This is the upright middle of a welded I-shaped beam from which three groups of bottle grippers hang.

Both flanges are 1,060 mm long, and their facing sides are 94 mm apart. The beam hangs from its top flange; the grippers hang from the bottom one. Sockets 30 mm across must pass upward beside the web, centred 40 mm in front of the beam's middle and 35.5 mm behind it.

The beam is carried sideways, square to its length. The hanging load then bends the web across its thickness: 130 N m in normal moves and 620 N m in an emergency stop. The bottles' centre is 0.85 m below the top flange. The web's bending may let them swing 2 mm at most in normal moves.

Indoor, damp air; 30 a year.

Stiffness across the thickness decides this plate. At 9.53 mm and with the moment spread over the full 1,060 mm, the web turns by 130,000 x 94 / (205,000 x 76,450) = 0.0008 rad. That moves the bottles 0.7 mm. If only half the length works, because the load enters at a few points, it is 1.3 mm, still inside the 2 mm allowed. A 6.35 mm plate would give 2.2 mm even with the load spread evenly.

In an emergency stop the stress is 39 MPa, or 77 MPa over half the length, well below the 235 MPa yield of S235.

Half the thickness is under 5 mm, so both sockets pass freely. The piece is a plain laser-cut rectangle, 1,060 x 94 mm, without holes. Its long edges are welded to the flanges, and the beam is painted afterwards.

The part in CadQuery (millimetres):

```python
"""Beam web, drawn lying flat: X runs along the beam, Y points up and Z to the front.

Z = 0 is the web's rear face, 4.77 mm behind the beam's middle.
"""

import cadquery as cq

PLATE_10 = 9.53
BEAM_L = 1060
BEAM_WEB = 94
WEB_T = PLATE_10  # the hanging arrays bend the web across its thickness at each traverse

result = cq.Workplane("XY").rect(BEAM_L, BEAM_WEB).extrude(WEB_T)
```
